The soft floor of a litter drum should sag when it is overhead, so that stuck clumps break off. Your part is the weight inside it: 400 g or more.

The floor is rubber, moulded round the weight. It lies in a barrel of 236.5 mm inner radius. The weight's underside is flat and sits 3.9 mm above the barrel's lowest line, and about 2 mm of rubber must remain beneath it everywhere. Up to 300 mm of length is free along the barrel, and up to 6 mm of height.

In the mould it rests on the 10 mm shoulders of two pins, whose 6 mm ends go up through it on its long centreline, 150 mm apart. It must never shift in the rubber or cut it, and urine may seep in at the pin marks. 30,000 a year.

Steel gives the mass in little height, and a flat plate can be blanked in one stroke. The barrel sets the width: 30 mm from the middle, the underside is still about 2 mm from the wall, so the plate is 60 mm wide. At 200 mm long and 4.76 mm thick it weighs 0.44 kg and pulls with 4.3 N.

Two 6.3 mm holes, 150 mm apart, take the ends of the mould's pins. Two more, 50 mm apart, fill with rubber and lock the plate in place. With 6 mm holes the plate wouldn't go on the pins: they have no play, and the zinc narrows them to 5.98 mm. At 6.3 mm, 0.28 mm of play is left after plating, and the larger holes cost less than 1 g.

The corners have a 12 mm radius, and the blanks are tumbled, because a burr would cut the rubber each time it sags. S235 rusts where urine gets in at the pin marks, so the plate gets 12 µm of zinc. Stainless steel would do without plating, but costs more for a part nobody sees.

The model, in CadQuery:

```python
"""Liner weight."""

import cadquery as cq

WEIGHT_W = 60
WEIGHT_L = 200
WEIGHT_T = 4.76
WEIGHT_ROUND = 12
WEIGHT_HOLE_D, WEIGHT_PIN_YS, WEIGHT_KEY_YS = 6.3, (-75, 75), (-25, 25)  # play for zinc and the mould's 6 mm pins

weight = (
    cq.Workplane("XY")
    .rect(WEIGHT_W, WEIGHT_L)
    .extrude(WEIGHT_T)
    .edges("|Z")
    .fillet(WEIGHT_ROUND)
    .faces(">Z")
    .workplane(origin=(0, 0, WEIGHT_T))
    .pushPoints([(0, y) for y in WEIGHT_PIN_YS + WEIGHT_KEY_YS])
    .hole(WEIGHT_HOLE_D)
)

result = weight
```
